- Main housing of a seed spreader under an aircraft. Seed drops through it onto a spinning disc.
- Datum: disc axis, top deck z = 0, y toward the motor.
- On the deck turns a flat shutter, 146 mm across, centred by a 22.3 mm bore, with openings at radius 45.5 to 67, 41° wide, centred at −4°, −90° and −176° from x.
- Gears up to 77.5 mm across turn about (0, 0) and a 6 mm pin at (0, 50). They need room down to z = −35, where a cover closes them in.
- Motor: stands on the deck at (0, 103.75), 17.5 mm boss, two M4 at x = ±14.5. Its pinion, 35 mm across, runs in the gears' room.
- A collar on the deck and a hood over the motor are held by 3.5 mm screws from above, at (±61, −61), (−74, 69), (60, 69) and (−30, 144). The housing hangs from these.
- A spindle on the disc axis needs two 8 × 16 × 5 bearings.
- A guard ring hangs at z = −63 from four screws on radius 117.
- A seed column presses on the deck with about 65 N.
- Dust, fertiliser, rinsing. 20,000 a year.

Gears, bearings and seed all meet in this piece, so I keep the distances between axes in one moulding. PA6-GF30 is stiff and stands fertiliser.

The skin is 2.5 mm thick: a cone from radius 84 at the deck to 114 at the guard, with a bay for the motor. Inside it a separate wall encloses the gears. Its half-width is 43 mm, and the windows start at radius 45.5, so seed falls outside the gear room. The openings at −4° and −176° end 16.5° above the x axis, where they still just clear that wall.

A 22 mm boss rises 10 mm from the deck and holds both bearings, one from each side. These seats are reamed to 15.94 mm after moulding, since a moulded bore wouldn't hold a press fit.

Walls have draft along z, and the inside corners where they meet the deck are rounded R 1.2. The upright corners between cone and bay stay sharp. Screws cut their own threads in bosses, five of them round the gear room, to keep the cover tight against grit.

The model, in CadQuery:

```python
"""Spreader body."""

import math
import cadquery as cq

DRAFT = 1
PIN_DRAFT = 0.6
COVE = 1.2
PILOT = 2.8  # for the 3.5 thread-forming screws
SPREADER_WALL = 2.5
CONE_R = 114
CONE_H = 63
DECK_R = 84
BAY = (-86, 72, 140)
MODULE = 1.25
WHEEL = 60
PINION = 20
MOTOR_PINION = 26
CASE_R = 43
CASE_H = 35
IDLER_Y = MODULE * (WHEEL + PINION) / 2
DISC_MOTOR_Y = IDLER_Y + MODULE * (WHEEL + MOTOR_PINION) / 2
WINDOWS = (-4, -90, -176)
WINDOW_R = (45.5, 67)
WINDOW_ANGLE = 41
CASE_SCREWS = [(-45, 42), (45, 42), (0, 128), (-30.5, -33), (30.5, -33)]  # the last two stand behind the disc's spindle, between the windows
COLLAR_SCREWS = [(-61, -61), (61, -61)]
HOOD_SCREWS = [(-74, 69), (60, 69), (-30, 144)]
GUARD_SCREW_R, GUARD_SCREW_ANGLES = 117, (20, 160, 230, 310)
BOSS_D = 22
BOSS_H = 10


def tan(angle):
    return math.tan(math.radians(angle))


def polar(radius, angle):
    return radius * math.cos(math.radians(angle)), radius * math.sin(math.radians(angle))


def outline(plan, z):
    """A rounded rectangle (x0, y0, x1, y1, radius at y0, radius at y1) at height z."""
    x0, y0, x1, y1, front, back = plan
    f, b = (r * (1 - math.sqrt(0.5)) for r in (front, back))
    return (
        cq.Workplane("XY", origin=(0, 0, z))
        .moveTo(x0, y0 + front)
        .threePointArc((x0 + f, y0 + f), (x0 + front, y0))
        .lineTo(x1 - front, y0)
        .threePointArc((x1 - f, y0 + f), (x1, y0 + front))
        .lineTo(x1, y1 - back)
        .threePointArc((x1 - b, y1 - b), (x1 - back, y1))
        .lineTo(x0 + back, y1)
        .threePointArc((x0 + b, y1 - b), (x0, y1 - back))
        .close()
        .val()
    )


def grown(plan, by):
    """The same rounded rectangle, moved outward."""
    x0, y0, x1, y1, front, back = plan
    return x0 - by, y0 - by, x1 + by, y1 + by, front + by, back + by


def prism(plan, z0, z1, draft):
    """An outline at z0, which narrows by its draft toward z1."""
    top = grown(plan, -abs(z1 - z0) * tan(draft))
    return cq.Workplane(obj=cq.Solid.makeLoft([outline(plan, z0), outline(top, z1)], True))


def rods(places, d, z0, z1, draft=0):
    """Round bosses, pins or holes, which narrow by their draft from z0 toward z1."""
    length = abs(z1 - z0)
    way = cq.Vector(0, 0, 1 if z1 > z0 else -1)
    solids = []
    for x, y in places:
        at = cq.Vector(x, y, z0)
        if draft:
            solids.append(cq.Solid.makeCone(d / 2, d / 2 - length * tan(draft), length, at, way))
        else:
            solids.append(cq.Solid.makeCylinder(d / 2, length, at, way))
    return cq.Workplane("XY").newObject(solids)


def turned(points):
    """Corners (radius, z), revolved about z."""
    return cq.Workplane("XZ").polyline(points).close().revolve(360, (0, 0, 0), (0, 1, 0))


BAY_PLAN = (BAY[0], 5, BAY[1], BAY[2], 10, 18)
GEAR_PLAN = (-CASE_R, -CASE_R, CASE_R, IDLER_Y + CASE_R, CASE_R - 1, CASE_R - 1)
MOTOR_PLAN = (-22.5, DISC_MOTOR_Y - 52.5, 22.5, DISC_MOTOR_Y + 22.5, 21, 21)
GUARD_SCREWS = [polar(GUARD_SCREW_R, a) for a in GUARD_SCREW_ANGLES]
DISC_MOTOR_SCREWS = [(-14.5, DISC_MOTOR_Y), (14.5, DISC_MOTOR_Y)]  # 775 flange: two M4 at 29, boss 17.5, can 42
BOSS_HOLES = ((BOSS_H, -1), (-SPREADER_WALL, 1))  # two 688-2RS bearings, which also shut the gear case
BOSS_REAM = 15.94

w = SPREADER_WALL

# cone and bay, with the screw bosses and ribs on their outside
body = prism(BAY_PLAN, 0, -CONE_H, -DRAFT).union(turned([(0, -CONE_H), (CONE_R, -CONE_H), (DECK_R, 0), (0, 0)]))
body = body.union(
    rods(COLLAR_SCREWS, 8, 0, -22, -DRAFT)
    .add(rods(HOOD_SCREWS[2:], 8, 0, -CONE_H, -PIN_DRAFT))
    .add(rods(GUARD_SCREWS, 8.4, -CONE_H, 8 - CONE_H, DRAFT))
)
less = 7 * tan(DRAFT)
rib = (
    cq.Workplane("XY", origin=(GUARD_SCREW_R - 7, 0, -CONE_H))
    .rect(12, 2.6)
    .workplane(offset=7)
    .rect(12 - 2 * less, 2.6 - 2 * less)
    .loft(ruled=True)
)
ribs = cq.Workplane("XY")
for a in GUARD_SCREW_ANGLES:
    ribs = ribs.add(rib.rotate((0, 0, 0), (0, 0, 1), a))
body = body.union(ribs)

# hollow inside
body = body.cut(
    turned([(0, -CONE_H), (CONE_R - 1.1 * w, -CONE_H), (DECK_R - 0.63 * w, -w), (0, -w)])
    .add(prism(grown(BAY_PLAN, -w), -w, -CONE_H, -DRAFT))
)

# gear case and hood bosses under the deck, with coves where they meet it
body = body.union(
    prism(GEAR_PLAN, -CASE_H, -w, -PIN_DRAFT)
    .add(prism(MOTOR_PLAN, -CASE_H, -w, -PIN_DRAFT))
    .add(rods(HOOD_SCREWS[:2], 7.4, -w, -9, DRAFT))
)
body = body.edges(
    cq.selectors.BoxSelector((-200, -200, -w - 0.5), (200, 200, -w + 0.5), boundingbox=True)
).fillet(COVE)
body = body.union(
    rods(CASE_SCREWS, 7.4, -CASE_H, -w, -PIN_DRAFT)
    .add(rods(COLLAR_SCREWS, 7.8, -w, -11, DRAFT))
)
cores = cq.Workplane("XY")
for plan in (GEAR_PLAN, MOTOR_PLAN):
    core = prism(grown(plan, -2), -CASE_H, -w, PIN_DRAFT)
    cores = cores.add(core.faces(">Z").edges().fillet(COVE))
body = body.cut(cores)

# spindle boss and idler pad
body = body.union(
    rods([(0, 0)], BOSS_D, 0, BOSS_H, PIN_DRAFT)
    .add(rods([(0, IDLER_Y)], 11, -w, -w - 1.4))
)
body = body.edges(cq.selectors.BoxSelector((-12, -12, -1), (12, 12, 1), boundingbox=True)).fillet(COVE)
body = body.cut(rods([(0, 0)], 14.2, -w, BOSS_H - w, PIN_DRAFT))

# windows and gear motor holes
sector = (
    cq.Workplane("XZ")
    .moveTo(sum(WINDOW_R) / 2, -w / 2)
    .rect(WINDOW_R[1] - WINDOW_R[0], w)
    .revolve(WINDOW_ANGLE, (0, 0, 0), (0, 1, 0))
)
windows = cq.Workplane("XY")
for a in WINDOWS:
    windows = windows.add(sector.rotate((0, 0, 0), (0, 0, 1), a - WINDOW_ANGLE / 2))
body = body.cut(
    windows
    .add(rods([(0, IDLER_Y)], 5.96, -4, 0))
    .add(rods([(0, DISC_MOTOR_Y)], 17.6, -w, 0))
    .add(rods(DISC_MOTOR_SCREWS, 4.4, -w, 0))
)

# screw holes
body = body.cut(
    rods(COLLAR_SCREWS + HOOD_SCREWS, PILOT, 0, -11)
    .add(rods(HOOD_SCREWS[2:], 4.4, -11, -CONE_H, -PIN_DRAFT))
    .add(rods(CASE_SCREWS, PILOT, -CASE_H, -CASE_H + 12))
    .add(rods(CASE_SCREWS, 3.6, 12 - CASE_H, 0, -PIN_DRAFT))
    .add(rods(GUARD_SCREWS, PILOT, -CONE_H, 8 - CONE_H))
)

# bearing seats, drilled and reamed, each with the drill's point at its end
r = BOSS_REAM / 2
seats = cq.Workplane("XY")
for z, way in BOSS_HOLES:
    seats = seats.add(turned([(0, z), (r, z), (r, z + 5 * way), (0, z + (5 + 0.6 * r) * way)]))
body = body.cut(seats)

result = body
```
